A tracked firefighting machine hangs its two track frames on cross members that run through the hull. This is the rear one. Measure from the machine's centre line and the top of the hull floor.

- It lies on the floor, passes through the hull walls (500 to 512 mm out) and ends at the track frames' inner plates, 548 mm out on each side.
- When the machine rocks on its rear wheels, each track pushes up with as much as 50 kN, acting 675 mm out. The frames also try to twist the member.
- Two rubber pump mounts with M12 studs, 15 mm long, stand on top at 110 mm either side.
- Two oil filters stand there too. Their 12 mm feet have 9 mm holes at 266 and 394 mm either side.
- Height above the floor: 100 mm at most.
- Wet, oily bay; 20 a year.

The member must carry bending and twist in little height, so it is a closed section: 120 × 80 × 8 mm hollow S355, laid flat and sawn to 1,096 mm to meet both frame plates.

The track's push acts 163 mm outside the hull wall: 50 kN × 0.163 m = 8.2 kNm. If the beam alone carried this across the hull, the weakest section would be at the 12 mm holes. With a modulus of about 60 cm³ there, the stress is 136 MPa, well below the 355 MPa yield.

Nobody can hold a nut inside a closed section, so the top wall is drilled and tapped: two M12 for the pump mounts and four M8, two for each filter. The 8 mm wall gives the M8 screws a full diameter of thread. All holes lie on the middle line of one face, so one jig drills them in a single setting.

The part in build123d (millimetres):

```python
"""Rear track beam. The origin is on the machine's centre line, in the middle of the section, 40 above the top of the hull floor; y runs across the machine and z up."""

from build123d import *

RIGHT, LEFT = SIDES = (-1, 1)
BEAM = (120, 80, 8, 16)
TRACK_Y = 675
FRAME_HALF = 115
FRAME_T = 12
PUMP_MOUNT_Y = 110
OIL_FILTER_Y = 330


def rod(start, end, d, mode=Mode.ADD):
    """A cylinder between two points."""
    run = Vector(end) - Vector(start)
    with Locations(Plane(start, z_dir=run).location):
        Cylinder(d / 2, run.length, align=(Align.CENTER, Align.CENTER, Align.MIN), mode=mode)


def bore(start, end, d):
    rod(start, end, d, Mode.SUBTRACT)


def hollow_section(w, h, wall, r):
    RectangleRounded(w, h, r)
    RectangleRounded(w - 2 * wall, h - 2 * wall, r - wall, mode=Mode.SUBTRACT)


FRAME_INNER_Y = TRACK_Y - FRAME_HALF - FRAME_T
OIL_FILTER_BOLTS = (-64, 64)
REAR_BEAM_HOLES = [(0, side * OIL_FILTER_Y + y) for side in SIDES for y in OIL_FILTER_BOLTS]
PUMP_MOUNTS = [(0, side * PUMP_MOUNT_Y) for side in SIDES]
tapped = {8: REAR_BEAM_HOLES, 12: PUMP_MOUNTS}

with BuildPart() as part:
    with BuildSketch(Plane.XZ):
        hollow_section(*BEAM)
    extrude(amount=FRAME_INNER_Y, both=True)
    for d, points in tapped.items():
        for x, y in points:
            bore((x, y, BEAM[1] / 2), (x, y, BEAM[1] / 2 - BEAM[2]), d)

result = part.part
```
